This cross piece ties the two side rails of a small cargo trailer's welded frame at the front and carries the nose; from its own centre, the rails' inner faces stand 135 mm to each side and lean inward by 3 degrees toward the top, where they end 22.1 mm above centre. A load floor lies on the plane 25 mm above centre and is held by M6 screws 116 mm to each side, a battery tray hangs from the plane 25 mm below on M5 screws at 90 mm, and two 25 mm square tubes, rising forward at 50 degrees, are joined to its front face 53 mm to each side and 3 mm above centre. Through those tubes the front wheel puts in up to 600 N, acting 185 mm ahead of the front face; 200 are needed a year, for outdoor use.

The floor and tray planes fix the height at 50 mm. A rising tube cut upright is 25 / cos 50 = 39 mm high, so it lands wholly on that face, with 2.5 mm left above it for the weld.

I use 25 × 50 × 3 mm box section in 6061-T6. A closed section suits the load, which is mostly twist: 600 N × 185 mm = 111 Nm, half to each rail, gives 55,500 / (2 × 22 × 47 × 3) = 9 MPa of shear. That leaves ample margin for metal softened by welding.

The piece is sawn, 270 mm long at mid-height, with both ends cut at 3 degrees so that they sit flat on the leaning rails. Only the top wall finds no face there, as it stands 2.9 mm above the rails' inner edges. It is welded in that step to the rails' upper sides, with the bead kept below the floor plane; a 2 mm throat carries the twist's 55,500 / (2 × 22 × 47) = 27 N/mm at 13 MPa. A 3 mm wall is too thin for a good thread. The top wall therefore has 9 mm holes for M6 rivet nuts, and the bottom wall 7 mm holes for M5 ones. Each hole goes through one wall only.

CAD program (OpenSCAD, mm):

```openscad
// Front member.

$fn = 96;

TUBE_W = 25;
TUBE_H = 50;
TUBE_T = 3;
FRAME_TOP = 225;
FLOOR_SCREW_X = 116;
TRAY_SCREW_X = 90;
PLATE_T = 8;
TYRE_D = 410;
TYRE_W = 50;
HALF_TRACK = 280;
CAMBER = 3;
AXLE_Z = (TYRE_D - TYRE_W) / 2 * cos(CAMBER) + TYRE_W / 2;
AXLE_PLATE_Z = -112;
RAIL_Z = AXLE_PLATE_Z - PLATE_T;

FLOOR_SCREW_D = 9;
TRAY_SCREW_D = 7;
BORE_DEPTH = 6;
SIDES = [-1, 1];
eps = 0.01;

// Half the distance between the rails at height z.
function between_rails(z) =
    let (inner_x = HALF_TRACK + (RAIL_Z - TUBE_W) * cos(CAMBER),
         inner_z = AXLE_Z + (RAIL_Z - TUBE_W) * sin(CAMBER))
    inner_x - (z - inner_z) * tan(CAMBER);

// Box section along x, whose end cuts lean by slant over its height.
module box_tube(width, height, half, slant) {
    lean = height / 2 * tan(slant);
    difference() {
        rotate([90, 0, 0])
            linear_extrude(width, center = true)
                polygon([
                    [-half - lean, -height / 2],
                    [half + lean, -height / 2],
                    [half - lean, height / 2],
                    [-half + lean, height / 2]
                ]);
        cube([2 * (half + lean + 1), width - 2 * TUBE_T, height - 2 * TUBE_T], center = true);
    }
}

difference() {
    box_tube(TUBE_W, TUBE_H, between_rails(FRAME_TOP - TUBE_H / 2), CAMBER);

    for (s = SIDES) {
        // Floor screws, through the top wall
        translate([s * FLOOR_SCREW_X, 0, TUBE_H / 2 - BORE_DEPTH])
            cylinder(d = FLOOR_SCREW_D, h = BORE_DEPTH + eps);

        // Tray screws, through the bottom wall
        translate([s * TRAY_SCREW_X, 0, -TUBE_H / 2 - eps])
            cylinder(d = TRAY_SCREW_D, h = BORE_DEPTH + eps);
    }
}
```
